Two of these carry the rear skirt of a delivery robot, a plastic shell of about 0.5 kg with its sensors, from a steel plate above it. The skirt is half a ring; near its front ends, about 140 mm forward of the hangers' screws, two feet bonded to it rest on a lower plate and keep it from tipping. From the point where an M4 screw, driven from above, comes out of the plate's underside, the skirt's inner face is 14.1 mm outboard at 34 mm below and 15.1 mm outboard at 66 mm below, curved to a radius of about 149 mm; its top edge is 31 mm below. A removable cover closes the space above the skirt, with its inner face only 9 mm outboard at the plate and 13.9 mm at the skirt's edge. The skirt must draw off to the rear once the screws are out, knocks at lift sills reach 3 g, and 600 a year are needed.

The skirt lies further out than the cover above it allows at plate level, so a straight angle would hit the cover. I bend a 16 mm strip of 1.5 mm galvanised steel twice. A short foot lies under the plate; a leg slopes out and down inside the cover, 1.5 mm clear of it at the top but only about 0.5 mm at the cover's lower edge; then a 32 mm tab lies along the skirt's wall for bonding. At 16 mm wide, the flat tab stands only 0.2 mm off the curved wall, which adhesive fills.

The thread must be in the hanger, since the screw comes from above. A 5.4 mm hole takes an M4 clinch nut. It lies close to the first bend, so it is drilled after bending and stays round.

Strength is no issue: half the skirt at 3 g is about 7 N on a 14 mm lever, under 30 MPa even across the nut's hole.

CAD program (OpenSCAD, mm):

```openscad
// Skirt hanger. The origin is its screw's, under the middle plate; that screw is
// reached from above once the service cover is off.

$fn = 96;
eps = 0.01;

CORNER_AT = 85;  // centres of the short arcs
SIDE_AT = 635;  // centres of the long arcs, behind the axis
CORNER_LESS = norm([SIDE_AT + CORNER_AT, CORNER_AT]) - SIDE_AT;  // half width less the corner's radius
SKIRT_Z = 65;
BAND_Z = 190;
SKIN = [[SKIRT_Z, 246], [BAND_Z, 242]];  // height, half width
SHELL = 3;  // wall of the formed shells
BRACKET_T = 1.5;
HANGER_Z = 155;  // the rear skirt hangs from the middle plate
HANGER_SCREW_HALF = 225;
HANGER_HALF = 232.5;
STAY_W = 16;
MIDDLE_Z = 221;
CLINCH_HOLE = 5.4;

// Half width of the body at this height.
function skin(z) = lookup(z, SKIN);

// How far a flat of this width stands off the inside of the shell.
function sag(width, half) =
    let (radius = half - CORNER_LESS)
    radius - sqrt(pow(radius, 2) - pow(width, 2) / 4);

function unit(v) = v / norm(v);

// Unit normal on the left of the run from a to b.
function normal(a, b) = let (r = unit(b - a)) [-r.y, r.x];

// Offset direction at point k of a line, mitred at the bends.
function mitre(line, k) =
    k == 0 ? normal(line[0], line[1]) :
    k == len(line) - 1 ? normal(line[k - 1], line[k]) :
    let (a = normal(line[k - 1], line[k]), b = normal(line[k], line[k + 1]))
    (a + b) / (1 + a * b);

// Arc of radius r that rounds corner p between its neighbours a and b.
function rounded(a, p, b, r) =
    let (
        u = unit(a - p),
        v = unit(b - p),
        m = unit(u + v),
        w = unit(v - u),
        half = acos(u * v) / 2,
        centre = p + m * r / sin(half),
        steps = $fn / 4
    )
    [for (i = [0 : steps])
        let (s = (90 - half) * (2 * i / steps - 1))
        centre + r * (w * sin(s) - m * cos(s))];

// One face of the sheet, with its bends rounded.
function face(points, r) = [
    points[0],
    for (k = [1 : len(points) - 2])
        each rounded(points[k - 1], points[k], points[k + 1], r),
    points[len(points) - 1]
];

// Section of sheet along a centre line that bends to the right, at an inside radius of one thickness.
module bent(line, t) {
    last = len(line) - 1;
    outside = [for (k = [0 : last]) line[k] + mitre(line, k) * t / 2];
    inside = [for (k = [last : -1 : 0]) line[k] - mitre(line, k) * t / 2];
    polygon(concat(face(outside, 2 * t), face(inside, t)));
}

t = BRACKET_T;

function on_skirt(z) =
    let (half = skin(z) - SHELL)
    [half - sag(STAY_W, half) - t / 2 - HANGER_SCREW_HALF, z - MIDDLE_Z];

module hanger() {
    difference() {
        rotate([90, 0, 0])
            linear_extrude(height = STAY_W, center = true)
                bent([
                    [-8, -t / 2],
                    [HANGER_HALF - HANGER_SCREW_HALF - t / 2, -t / 2],
                    on_skirt(BAND_Z - 3),
                    on_skirt(HANGER_Z)
                ], t);
        translate([0, 0, -t - eps])
            cylinder(d = CLINCH_HOLE, h = t + 2 * eps);
    }
}

hanger();
```
